- Left half of the trunk's backbone in a small walking robot. It joins two servos, a treadmill guide and a circuit board.
- Datum: hip axis; x rearward, z up, y = 0 on the robot's middle plane, left negative. The right half meets this one at y = 0.
- Hip servo: inner flange face at y = −6, M2.5 threads at (x, z) = (−4, 17.3), (40, 17.3), (40, −17.3). Its rear cover stands in to y = −2.5, within z ±14.3 and forward of x = 42.
- Knee servo: inner flange face at y = −11, M2.5 threads at (−3.2, 25), (30.8, 25), (36.8, 48.5). Its cover stands in to y = −7.7, above z = 28 and forward of x = 33.
- Guide: 5 mm pins along y at (65, 28) and (58, −5), in flanged bushes 7 mm outside, 8 long, flange 11.
- Board: front face at x = 77.5, held by the right half. Plugs push it forward at y = −7.5, between z = −1 and 25.
- Two flat leads cross the top at x = 57.5 and need tying down.
- Hip servo torque: 6 N m peak. Dry trunk.
- Two a year.

The two servo flanges lie at different depths, so the half is a 12 mm plate stepped to 6 mm at the hip servo and 11 mm at the knee servo. Where the hip servo's cover stands in, only a 2.4 mm web remains.

I print it in ABS on the flat joint face, since two a year pay for no tool. The guide bushes' seats and the dowel holes are reamed afterwards.

The servo screws go in from the joint face. Their heads sit 1.8 mm deep, so the halves close over them, and 4.2 mm of plastic stays under each hip screw's head. Two 3 mm dowels align the halves. Two countersunk M4 bolts near the guide pins and one M2.5 screw at the nose clamp them.

Behind, two pads 2.5 mm high support the board under its sockets, so pushing in a plug doesn't bend it. A slot through the plate takes a cable tie for the two leads.

The model, in CadQuery:

```python
"""Spine left."""

import math

import cadquery as cq

LEG_Y = 59
PIN_PRESS = 2.97
PIVOT_SEAT = 6.97
PIVOT_FLANGE = 11
PIVOT_SINK = 0.8
LEAD_IN, EDGE, GAP = 0.3, 0.8, 0.3
CLEAR = {2.5: 2.8, 4: 4.5}
SUNK_R = 4.48                   # head of an ISO 10642 M4
FORK_OUT = 13
MX64 = dict(back=48.1, span=34)
MX28 = dict(back=39.2, width=35.6, body=24.6, body_back=33, span=29)
HORN_FACE = 6
SERVO_Y = LEG_Y - FORK_OUT - HORN_FACE              # the outer flanges of all four servos
KNEE_AXIS = (1, 40)
HEAD_D = 5.1
WINDOW = (-14.5, 43, 14.7)      # front, back, half height
SPINE = ((-14.5, 17.5), (-9, 12), (35.5, 12), (35.5, -21), (50, -21), (75, -8), (75, 38), (51, 38), (42, 52), (32.5, 52), (32.5, 29.5), (-14.5, 29.5))
SPINE_BACK, SPINE_T, SPINE_WEB, SPINE_SINK = 75, 12, 2.4, 1.8
SPINE_HIP_SCREWS, SPINE_KNEE_SCREWS = ((-4, 17.3), (40, 17.3), (40, -17.3)), ((-3.2, 25), (30.8, 25), (36.8, 48.5))
TIE_AT = (57.5, 34.7)
TIE_W = 2.5
TIE_T = 1
SPINE_PIVOTS = ((65, 28), (58, -5))                 # for the two 5 mm pins of the parallel guide that it walks on
SPINE_BOLTS, SPINE_NOSE, SPINE_DOWELS = ((54.5, 7), (68, 4)), (-11, 21.3), ((18, 21.5), (63, 14))
BOARD_Z = 12
STANDOFF = 2.5
BOARD_RESTS = (-9.75, 9.75)
SOCKET_X = -7.5


def side(t):
    """The sketch plane t to the left of the middle, with x and z as in the piece."""
    return cq.Workplane("XZ", origin=(0, -t, 0))


def inner(body, spots):
    """The spots on the inner face, ready for holes that go to the left."""
    return body.copyWorkplane(cq.Workplane("ZX")).pushPoints([(z, x) for x, z in spots])


def outer(body, spots):
    """The spots on the outer face, ready for holes that go to the right."""
    return body.copyWorkplane(side(SPINE_T)).pushPoints(spots)


def round_corners(body, spots, r):
    return (
        body.edges("|Y")
        .filter(lambda e: any(math.hypot(e.Center().x - x, e.Center().z - z) < 0.01 for x, z in spots))
        .fillet(r)
    )


def slab(x0, x1, z0, z1, t):
    """A flat-sided pocket from t to the outer face."""
    return cq.Workplane("XZ", origin=(x0, -t, z0)).box(x1 - x0, z1 - z0, SPINE_T - t, centered=False)


def seat(body, spots, d, depth):
    """A fitted hole with a lead-in at its mouth."""
    return inner(body, spots).cskHole(d, d + 2 * LEAD_IN, 90, depth)


def spine_half():
    """What both halves of the spine share, drawn on the left. It steps up to each servo's rear flange."""
    hip_t, knee_t = SERVO_Y - MX64["span"], SERVO_Y - MX28["span"]
    knee_low = KNEE_AXIS[1] - MX28["width"] / 2

    body = side(0).polyline(SPINE).close().extrude(SPINE_T)
    body = round_corners(body, SPINE[4:8], 9)
    body = round_corners(body, [SPINE[k] for k in (3, 8, 9, 11)], 2)
    body = body.faces("<Y").edges().filter(lambda e: e.Center().x > MX64["back"]).fillet(EDGE)

    body = (
        body.cut(slab(-20, MX64["back"] + GAP, -25, knee_low, hip_t))
        .cut(slab(-20, -7.5, 0, 30, hip_t))
        .cut(slab(-20, KNEE_AXIS[0] + MX28["body_back"], KNEE_AXIS[1] - MX28["body"] / 2, 60, hip_t))
        .cut(slab(-20, KNEE_AXIS[0] + MX28["back"] + GAP, 0, 60, knee_t))
        .cut(slab(-20, WINDOW[1], -WINDOW[2], WINDOW[2], SPINE_WEB))
    )

    body = inner(body, [*SPINE_HIP_SCREWS, *SPINE_KNEE_SCREWS]).cboreHole(CLEAR[2.5], HEAD_D, SPINE_SINK)
    body = inner(body, [SPINE_NOSE]).hole(CLEAR[2.5])
    body = seat(body, SPINE_PIVOTS, PIVOT_SEAT, SPINE_T)
    body = outer(body, SPINE_PIVOTS).circle((PIVOT_FLANGE + GAP) / 2).cutBlind(-PIVOT_SINK)
    return body.cut(side(0).center(*TIE_AT).rect(TIE_W + 2 * GAP, TIE_T + 2 * GAP).extrude(SPINE_T))


spine = spine_half()
spine = outer(spine, SPINE_BOLTS).cskHole(CLEAR[4], 2 * SUNK_R, 90)
spine = seat(spine, SPINE_DOWELS, PIN_PRESS, 5)

# rests under the board's sockets
rests = (
    cq.Workplane("YZ", origin=(SPINE_BACK, 0, 0))
    .pushPoints([(SOCKET_X, BOARD_Z + z) for z in BOARD_RESTS])
    .rect(7, 2.4)
    .extrude(STANDOFF)
)

result = spine.union(rests)
```
